We need the plate that closes the top of a telescope pier and lets the mount be turned to true north. Take the vertical turning axis as datum, x to the north.

Below is a steel pipe, 220 mm across with a 4 mm wall, centred on the axis. Above lies the mount's base: x from -160 to +145, y ±175, corners of 70 mm radius. It should be backed all over. The base turns ±10° about a bush of 60 mm, and is locked by four M10 screws that come up from below, on a 140 mm radius at 45° to the axes. Two 16 mm hardened pins stand at y = ±152; adjusting screws push on them 46 mm above the plate. Cables come up through the bush.

The mount weighs about 2.5 kN and tips the plate with 500 N m. Outdoors, 30 a year.

The plate has to be welded to the pipe and stay stiff, so it is mild steel, cut by laser to the base's own outline and coated once the pier is welded.

It is 20 mm thick. The 500 N m puts about 1.3 kN on each lock screw, 30 mm outside the pipe, which is under 10 MPa; the thickness is there for stiffness and to give bush and pins a long seat.

Four curved slots, 11 mm wide, let the lock screws travel 10° each way. They lie outside the pipe, so a key reaches the heads from below. The slots and the 60 mm bore are milled. The pin holes are reamed 0.03 mm under size for a press fit. Four 6.6 mm holes near the corners hold the plate on the mill.

The model, in build123d:

```python
"""Pier top."""

import math
from build123d import *

CLEAR = {3: 3.4, 4: 4.5, 5: 5.5, 6: 6.6, 8: 9, 10: 11, 12: 13.5, 16: 17.5}
AZIMUTH_X = 45
PLATE_T = 20
BASE_X = (-115, 190)
BASE_HALF = 175
BASE_CORNER = 70
AZIMUTH_RANGE = 10
AZIMUTH_LOCK_R = 140
POST_R = 152
POST_D = 16
BUSH_D = 60
UP = (0, 0, 1)
VIA = "via"  # marks a point that an arc passes through


def sin(a):
    return math.sin(math.radians(a))


def cos(a):
    return math.cos(math.radians(a))


def polar(r, a):
    return (r * cos(a), r * sin(a))


def corners(length, width, x=0, y=0):
    return [(x + i * length / 2, y + j * width / 2) for i in (-1, 1) for j in (-1, 1)]


def at(spots, z):
    return [(x, y, z) for x, y in spots]


def arc(r, a, b):
    return [polar(r, a), (*polar(r, (a + b) / 2), VIA), polar(r, b)]


def arc_slot(r, width, a, b):
    """A round-ended slot on radius r, for a pin that goes from angle a to b."""
    def tip(angle, way):
        return (r * cos(angle) - way * width / 2 * sin(angle), r * sin(angle) + way * width / 2 * cos(angle), VIA)
    return arc(r + width / 2, a, b) + [tip(b, 1)] + arc(r - width / 2, b, a) + [tip(a, -1)]


def sketch(points, plane=Plane.XY):
    """A closed outline of lines and arcs."""
    runs = zip(points, points[1:] + points[:1], points[2:] + points[:2])
    edges = [Edge.make_three_point_arc(a, b[:2], c) if len(b) == 3 else Edge.make_line(a, b) for a, b, c in runs if len(a) == 2]
    with BuildSketch(plane) as outline:
        add(Face(Wire(edges)), clean=False)
    return outline.sketch


def seat(point, way):
    """The place of a screw or tool that enters at point and points along way."""
    return Location(Plane(origin=point, z_dir=-Vector(way)))


def sink(points, way, profile):
    """Cuts a round hole of (radius, depth) steps at each point."""
    outline = [(0, profile[0][1]), *profile] + ([(0, profile[-1][1])] if profile[-1][0] else [])
    tool = Solid.revolve(Face(Wire.make_polygon([(r, 0, -depth) for r, depth in outline])), 360, Axis.Z)
    add([seat(point, way) * tool for point in points], clean=False, mode=Mode.SUBTRACT)


def drilled(points, way, d, depth, above=0):
    sink(points, way, [(d / 2, -above), (d / 2, depth)])


PRESS = 0.03  # how much smaller a dowel pin's hole is reamed
PIER_TOP_HOLES = corners(240, 280)


def base_outline(x=0):
    with BuildSketch() as outline:
        with Locations((sum(BASE_X) / 2 - x, 0)):
            RectangleRounded(BASE_X[1] - BASE_X[0], 2 * BASE_HALF, BASE_CORNER)
    return outline.sketch


with BuildPart() as part:
    extrude(base_outline(AZIMUTH_X), PLATE_T)
    drilled([(0, 0, 0)], UP, BUSH_D, PLATE_T)
    drilled(at(PIER_TOP_HOLES, 0), UP, CLEAR[6], PLATE_T)  # hold it on the mill
    drilled([(0, side * POST_R, 0) for side in (-1, 1)], UP, POST_D - PRESS, PLATE_T)
    for k in range(4):
        extrude(sketch(arc_slot(AZIMUTH_LOCK_R, CLEAR[10], 45 + 90 * k - AZIMUTH_RANGE, 45 + 90 * k + AZIMUTH_RANGE)), PLATE_T, mode=Mode.SUBTRACT)

result = part.part
```
